Forty-five tape feeders, 12.5 mm apart, plug into this piece at the front of a placing machine. Take x from its middle, y from the machine's front and z from the iron table under it, which has M8 threads at x -88, y 60 and x 88, y 310. Feeders rest at z 35. Each has a T-foot from y 20 to 402, its neck 4.8 wide and its head 8, each 3 high, and a latch tooth that drops 2 below its sole at y 16 to 17. Its nose stops at y 450, with 4 mm pins 10 long at z 60 and 110 and a 7.8 mm plug at z 85. A socket strip behind presses pegs 8 long into the outermost pin holes. Cut tape falls at y 420 to 433. A cutter blade just under z 0 must be kept down; its cylinder, 52 wide, rises to z 16 at y 242 to 334. Posts stand 588 apart; 1,200 a year.

Every feeder takes its position from this piece, so all slots and holes are machined in one body. I cast it in A356 in sand, with ribs and pockets underneath, the middle one over the cylinder, and mill face, sole, front and wall. The skin over the pockets is 16 thick, which leaves 9.9 under the T-slots.

The slots are 5.0 and 8.2 wide, 0.1 clear of the foot on each side. A cross groove at y 15 to 20, 3.5 deep, catches all the latches. The upright wall is 20 thick at its foot and, by the draft of its back, 18.7 at the upper pins, because a feeder's pin and the strip's peg share a hole and need 10 + 8 = 18. The flat sole is the blade's roof. An opening for the tape runs nearly the full width, so the wall hangs on a strip only about 6 wide at each end. That is the piece's weakest spot.

CAD program (CadQuery, mm):

```python
"""Wide feeder pallet. Here z counts from the floor, 740 below the iron table's top."""

import cadquery as cq

WIDE = 650
MODULE_GAP = 5
FRAME_INSET = 4.5
CLEARANCE, HEAD = 9, 13  # M8 cap screws
WASTE_Y = (402, 448)  # the spent tape falls through here
TABLE_Z = 740
POST_T = 24
DRAFT = 1
CAST_FILLET = 5
ALU_STOCK = 3
SLOT_PITCH, SLOTS = 12.5, 45
PALLET_Y, PALLET_Z, PALLET_WALL_Y, PALLET_WALL_Z, PIN_Z, PLUG_Z = (10, 470), 775, 450, 864, (800, 850), 825
PLUG_HOLE = 8
LATCH_GROOVE_Y = (15, 20)
LATCH_GROOVE_Z = PALLET_Z - 3.5
GUIDE_PIN = (4, 10)
PALLET_BOLTS = [(-88, 60), (88, 310)]
BOLT_SEAT_Z = TABLE_Z + 17


def skin_half(size):
    return (size - MODULE_GAP) / 2


def frame_half(size):
    return skin_half(size) - FRAME_INSET


def slot_x(slot):
    return (slot - (SLOTS - 1) / 2) * SLOT_PITCH


def both(half, middle=0):
    return middle - half, middle + half


def drafted(start, end, xs, ys, radius, draft=DRAFT):
    """A block with rounded corners, narrowing from start to end by the draft."""
    plane = cq.Plane(origin=(sum(xs) / 2, sum(ys) / 2, start), xDir=(1, 0, 0), normal=(0, 0, end - start))
    return (
        cq.Workplane(plane)
        .sketch()
        .rect(xs[1] - xs[0], ys[1] - ys[0])
        .vertices()
        .fillet(radius)
        .finalize()
        .extrude(abs(end - start), taper=draft)
    )


def block(xs, ys, zs):
    return cq.Workplane("XY", origin=(xs[0], ys[0], zs[0])).box(
        xs[1] - xs[0], ys[1] - ys[0], zs[1] - zs[0], centered=False
    )


def t_section(x, play=0):
    """The feeder slot's T, under the pallet's face."""
    flank = [(2.4 + play, PALLET_Z), (2.4 + play, PALLET_Z - 3 + play), (4 + play, PALLET_Z - 3 + play), (4 + play, PALLET_Z - 6 - play)]
    return [(x - u, v) for u, v in flank] + [(x + u, v) for u, v in reversed(flank)]


def pallet_half(size):
    return frame_half(size) - POST_T - 1


def feeder_pallet_casting(size):
    """Parted at its face, ribbed underneath, with stock on face, sole, front and wall."""
    half, (front, back), sole, face = pallet_half(size), PALLET_Y, TABLE_Z - ALU_STOCK, PALLET_Z + ALU_STOCK
    ribs = [*range(51, int(half) - 60, 120), half - 6]
    bays = [both(45)]
    for a, b in zip(ribs, ribs[1:]):
        bays += [(a + 6, b - 6), (6 - b, -a - 6)]

    casting = drafted(face, sole, both(half), (front - ALU_STOCK, back), 4)
    casting = casting.union(drafted(face, PALLET_WALL_Z, both(half), (PALLET_WALL_Y - ALU_STOCK - 1, back), 4))
    casting = casting.cut(drafted(sole, face, both(half - 6), (WASTE_Y[0], PALLET_WALL_Y - ALU_STOCK - 1), 6, draft=1.5))
    for xs in bays:
        for ys in ((front + 14, 140), (152, WASTE_Y[0] - 12)):
            pocket = drafted(sole, PALLET_Z - 16, xs, ys, 10, draft=2)
            casting = casting.cut(pocket.faces(">Z").edges().fillet(CAST_FILLET))
    for x, y in PALLET_BOLTS:
        plane = cq.Plane(origin=(x, y, face), xDir=(1, 0, 0), normal=(0, 0, -1))
        casting = casting.union(cq.Workplane(plane).circle(14).extrude(face - sole, taper=2))
    return casting


size = WIDE

slots, (front, back) = [slot_x(k) for k in range(SLOTS)], PALLET_Y

# machined wall, sole and front
part = (
    feeder_pallet_casting(size)
    .cut(block(both(size / 2), (0, PALLET_WALL_Y), (PALLET_Z, PALLET_WALL_Z)))
    .cut(block(both(size / 2), (0, back), (TABLE_Z - ALU_STOCK, TABLE_Z)))
    .cut(block(both(size / 2), (0, front), (TABLE_Z, PALLET_Z)))
)

# feeder slots and latch groove
profiles = cq.Workplane("XZ", origin=(0, front, 0))
for x in slots:
    profiles = profiles.polyline(t_section(x, 0.1)).close()
part = part.cut(profiles.extrude(-(WASTE_Y[0] + 10 - front)))
part = part.cut(block(both(size / 2), LATCH_GROOVE_Y, (LATCH_GROOVE_Z, PALLET_Z)))

# guide pin and plug holes through the wall
wall = cq.Workplane("XZ", origin=(0, back, 0))
part = part.cut(
    wall.pushPoints([(x, z) for x in slots for z in PIN_Z])
    .circle(GUIDE_PIN[0] / 2)
    .extrude(back - PALLET_WALL_Y)
)
part = part.cut(
    wall.pushPoints([(x, PLUG_Z) for x in slots])
    .circle(PLUG_HOLE / 2)
    .extrude(back - PALLET_WALL_Y)
)

# counterbored bolt holes
result = (
    part.copyWorkplane(cq.Workplane("XY", origin=(0, 0, PALLET_Z)))
    .pushPoints(PALLET_BOLTS)
    .cboreHole(CLEARANCE, HEAD + 1, PALLET_Z - BOLT_SEAT_Z)
)
```
